Guide for one sliding pin of a vehicle's bumper, fixed under the chassis pan. 1,200 a year, for either hand.

Datum: the pan's underside at a 6.6 mm screw hole; "out" is toward the bumper.

- Two 4 mm locating pins, 8 mm long with 5.5 x 1 mm collars, stand on a diagonal, 10 mm each way from the hole. Seen from above and facing out, one is out and to the left, the other in and to the right, for either hand.
- The stainless sliding pin, 9.8 mm in diameter, runs outward 62 mm below the pan. Its partner is 364 mm away, and a corner blow pushes one of them in 14 mm while the other stays.
- A 10 mm coil spring lies 43 mm below the pan. Its inner end sits 8 mm inside the datum and pushes with up to 28 N.
- The bumper's retaining strip rests 15 mm inside the datum. The bumper bar comes to 16 mm outside it.
- A switch on one side needs two M3 threads, 4 mm out and 9 and 25 mm down, for screws reaching 8 mm in.
- No lubrication; lowest point 80 mm below the pan.

Acetal slides dry on stainless steel and mills easily, so one 30 x 30 x 74 mm piece of bar serves as guide, spring seat and switch holder.

A round bore would jam in a corner blow. The bumper then stands askew by 14 / 364, or 2.2 degrees, which over 30 mm of guide shifts the pin 1.15 mm. The passage is therefore a slot 12.5 mm wide, where about 11 mm is needed. It is only 10 mm high, so the bumper stays level.

An 11 mm pocket, 23 mm deep, seats the spring. Both mouths on the outer face are chamfered 0.5 mm.

On top, one M6 thread 20 mm deep holds the block, and two 4.2 mm holes on the locating pins keep it from turning. Their widened mouths clear the collars. The M3 holes are 10 mm deep and drilled from both sides, so the same piece fits left and right.

The model, in build123d:

```python
"""Bumper block. The origin is on the floor, 108 straight below the datum; z is up, and out is -x."""

from build123d import *

PAN_TOP = 111
PAN_T = 3
PAN_UNDER = PAN_TOP - PAN_T
DOWEL = (4, 8)
DOWEL_HOLE, DOWEL_MOUTH = 4.2, 7.6  # the mouth leads the pin in and clears its flange
BLOCK_X = 363
BLOCK, BLOCK_BOTTOM = 30, 34
PIN_D = 10
PIN_Z = 46
PIN_SLOT = 12.5  # the guides are wider than high, so that a blow on one corner can push the bar askew
RETURN_Z, POCKET_D, POCKET_DEPTH = 65, 11, 23
BLOCK_DOWEL = 10  # two dowels on a diagonal, so far each way from the screw, keep the block square
PROXIMITY_Z = 91
PROXIMITY_HOLES = 16
PROXIMITY_HOLE_X = 367
X, Y, Z = Vector(1, 0, 0), Vector(0, 1, 0), Vector(0, 0, 1)
LOW = (Align.CENTER, Align.CENTER, Align.MIN)
SIDES = (-1, 1)


def block(x0, x1, y0, y1, z0, z1, mode=Mode.ADD):
    with Locations(((x0 + x1) / 2, (y0 + y1) / 2, (z0 + z1) / 2)):
        Box(abs(x1 - x0), abs(y1 - y0), abs(z1 - z0), mode=mode)


def drill(points, along, d, depth):
    """Holes that start at the points and run along a direction."""
    with Locations(*[at(p, along) for p in points]):
        Cylinder(d / 2, depth, align=LOW, mode=Mode.SUBTRACT)


def dowel_holes(points, depth):
    """Holes for the pan's dowels, down from the points."""
    drill(points, -Z, DOWEL_HOLE, depth)
    with Locations(*[at(p, -Z) for p in points]):
        Cone(DOWEL_MOUTH / 2, DOWEL_HOLE / 2, (DOWEL_MOUTH - DOWEL_HOLE) / 2, align=LOW, mode=Mode.SUBTRACT)


def at(point, z_dir=Z, x_dir=None):
    """The place of a piece whose origin lies at the point and whose z points that way."""
    return Location(Plane(point, x_dir or (Y if abs(Vector(z_dir).X) > 0.9 else X), z_dir))


BLOCK_THREAD, SWITCH_THREAD, DOWEL_DEPTH = 20, 10, DOWEL[1] + 1
BLOCK_DOWELS = [(s * BLOCK_DOWEL, s * BLOCK_DOWEL, PAN_UNDER) for s in SIDES]
SWITCH_SCREWS = [(BLOCK_X - PROXIMITY_HOLE_X, -BLOCK / 2, PROXIMITY_Z + s * PROXIMITY_HOLES / 2) for s in SIDES]

with BuildPart() as guide:
    block(-BLOCK / 2, BLOCK / 2, -BLOCK / 2, BLOCK / 2, BLOCK_BOTTOM, PAN_UNDER)
    with BuildSketch(Plane.YZ):
        with Locations((0, PIN_Z)):
            SlotOverall(PIN_SLOT, PIN_D)
    extrude(amount=BLOCK / 2, both=True, mode=Mode.SUBTRACT)
    drill([(-BLOCK / 2, 0, RETURN_Z)], X, POCKET_D, POCKET_DEPTH)
    chamfer(guide.faces().sort_by(Axis.X)[0].inner_wires().edges(), 0.5)
    drill([(0, 0, PAN_UNDER)], -Z, 6, BLOCK_THREAD)
    dowel_holes(BLOCK_DOWELS, DOWEL_DEPTH)
    with Locations(*[at(Vector(p) - Z * DOWEL_DEPTH, -Z) for p in BLOCK_DOWELS]):  # the drill's point
        Cone(DOWEL_HOLE / 2, 0, 0.3 * DOWEL_HOLE, align=LOW, mode=Mode.SUBTRACT)
    for s in SIDES:  # from both sides, for either hand
        drill([(x, s * y, z) for x, y, z in SWITCH_SCREWS], Y * s, 3, SWITCH_THREAD)

result = guide.part
```
